A 3.5 kg robot vacuum drives on two of these tyres, over hard floors, carpet and 20 mm sills.

- Rim: 63.2 mm diameter, 15 mm wide, with 20 keys at mid-width, each 3.5 mm round the rim, 5 mm across it and 0.7 mm high.
- Rolling diameter: 72 mm, on which the distance count relies.
- Fixed neighbours: a disc 8.7 mm outboard of mid-tread, and a wall 38.5 mm from the axle.
- Load: 15 N down, 11 N of traction for about a second.
- It must go on by hand, without glue, and fit either side of the robot.
- Dust, hair and an hour's running a day. 600,000 a year.

Grip at a sill is the hard part: 11.1 N of traction on 15 N of load needs a friction of 0.74. Natural rubber gives that on most clean floors, and lugs 2.5 mm high can hook a sill's edge where friction falls short.

There are 20 lugs a row, and the two rows are staggered by half a pitch, so one row's lug lands over the other's gap and the wheel runs more smoothly. Each lug narrows from 5.4 to 3.8 mm, which stiffens its root and lets it shed dirt. A low band joins the rows at mid-width, where the compression mould parts.

The bore is 61.7 mm, so the rim stretches it by 2.4% and it stays on without glue. Pockets inside take the rim's keys and stop it creeping round. The band under the lugs is 1.95 mm thick, soft enough to stretch on by hand.

The tyre is moulded at 70.6 mm, because the rim lifts the tread by 0.7 mm all round and so brings it to its rolling diameter of 72 mm. Moulded at 72 mm, it would grow to about 73.4 mm, and the distance count would read 1.9% short. The key pockets are 0.8 mm deep from the free bore, 0.1 mm more than the keys are high, which keeps 1.15 mm of rubber over them. Pockets drawn at the keys' place on the rim would be 1.45 mm deep, and would leave only 0.5 mm.

CAD program (CadQuery, mm):

```python
"""Tyre."""

import cadquery as cq

TYRE_D = 70.6  # as moulded; the rim stretches it to 72
TYRE_W = 15
LUGS = 20
LUG_H = 2.5
LUG_ROOT = 5.4
LUG_TIP = 3.8
RIM_D = 63.2
TYRE_GRIP = 0.75
KEY_H, KEY_W, KEY_L = 0.7, 3.5, 5  # the rim's keys in the tyre
KEY_ROOM = 0.1  # the pockets are this much deeper than the keys are high


def turned(profile):
    """Revolves a profile of (radius, z) about z."""
    return cq.Workplane("XZ").polyline(profile).close().revolve(360, (0, 0, 0), (0, 1, 0))


def ring_of(lug, start=0):
    return cq.Workplane("XY").polarArray(0, start, 360, LUGS).eachpoint(lambda loc: lug.val().moved(loc))


def rim_keys():
    outer = RIM_D / 2 - TYRE_GRIP + KEY_H + KEY_ROOM  # from the free bore
    depth = KEY_H + 1
    return cq.Workplane("XY").polarArray(outer - depth / 2, 0, 360, LUGS).box(depth, KEY_W, KEY_L, combine=False)


def make_tyre():
    tip, base, inner, half = TYRE_D / 2, TYRE_D / 2 - LUG_H, RIM_D / 2 - TYRE_GRIP, TYRE_W / 2
    tyre = turned([(inner, -half), (base, -half), (base, -1), (base + 1.2, -0.7), (base + 1.2, 0.7), (base, 1), (base, half), (inner, half)])
    lug = (
        cq.Workplane("XY")
        .polyline([(base - 0.4, -LUG_ROOT / 2), (tip + 0.1, -LUG_TIP / 2), (tip + 0.1, LUG_TIP / 2), (base - 0.4, LUG_ROOT / 2)])
        .close()
        .extrude(half)
        .intersect(turned([(inner, 0), (tip, 0), (tip, half - 0.7), (tip - 0.5, half), (inner, half)]))
    )
    return (
        tyre.union(ring_of(lug))
        .union(ring_of(lug.mirror("XY"), 180 / LUGS))
        .cut(rim_keys())
    )


result = make_tyre()
```
